Behind a rolling door's rear axle sits its drive. This part is the floor of a removable tray, which slides out backward with the drive on it and so opens the way to the axle.

Measured from the middle of its front edge, x to the rear, heights from its top face:
- The gap that it fills in the fixed floor is 1,120 wide; a rear cover's inner face lies at x 443.
- An upright plate 12 thick stands on its front edge, and upright ribs at y ±460 run to the rear.
- Drive: 75 kg, held by M12 × 30 bolts at x 110 and 310, y −275 and 95, through 17.5 mm of base and washer. Each may pull up with 4 kN.
- The building's floor is 27 below; at least 12 mm must stay free above it.
- 12 a year.

Nobody can get a spanner under a tray that runs just above the ground, so the drive's bolts must end in this plate. With 12.5 mm of bolt left, a 12 mm plate gives M12 one full diameter of thread, ample for 4 kN, and the tip shows by only 0.5 mm. The underside stays 15 mm above the building's floor.

The plate is 1,116 wide, which leaves 2 mm a side in the gap so that it slides without catching. Its length of 443 closes the floor up to the rear cover.

Stiffness comes from the pieces welded on its top, the front plate and the ribs, so it needs no folds of its own. It is a laser-cut rectangle of S235 with four drilled and tapped holes, which are masked when the tray is painted.

The part in CadQuery (millimetres):

```python
"""Tail floor. With the upright plate on its front edge, the ribs and two bars on its rear edge it forms a tray, which slides out with the drive on it.
Here z = 0 is the underside; the top face, from which the brief measures heights, is at z = 12"""

import cadquery as cq

SIDES = (-1, 1)
SHEET = 2  # the rear cover's thickness
STAGE = 790
WALL = 3 * STAGE
OPEN_GAP = 1170
REAR = OPEN_GAP + WALL
TAIL = 445
FLOOR_T = 12
REAR_BOX_HALF = 560
TRAY_PLAY = 2
BASE_X = 3750
BASE_Y = -90
BASE_BOLTS = [(BASE_X + a * 100, BASE_Y + b * 185) for a in SIDES for b in SIDES]

floor = (
    cq.Workplane("XY")
    .box(TAIL - SHEET, 2 * (REAR_BOX_HALF - TRAY_PLAY), FLOOR_T, centered=(False, True, False))
    .faces(">Z")
    .workplane(origin=(0, 0, FLOOR_T))
    .pushPoints([(x - REAR, y) for x, y in BASE_BOLTS])
    .hole(12)
)

result = floor
```
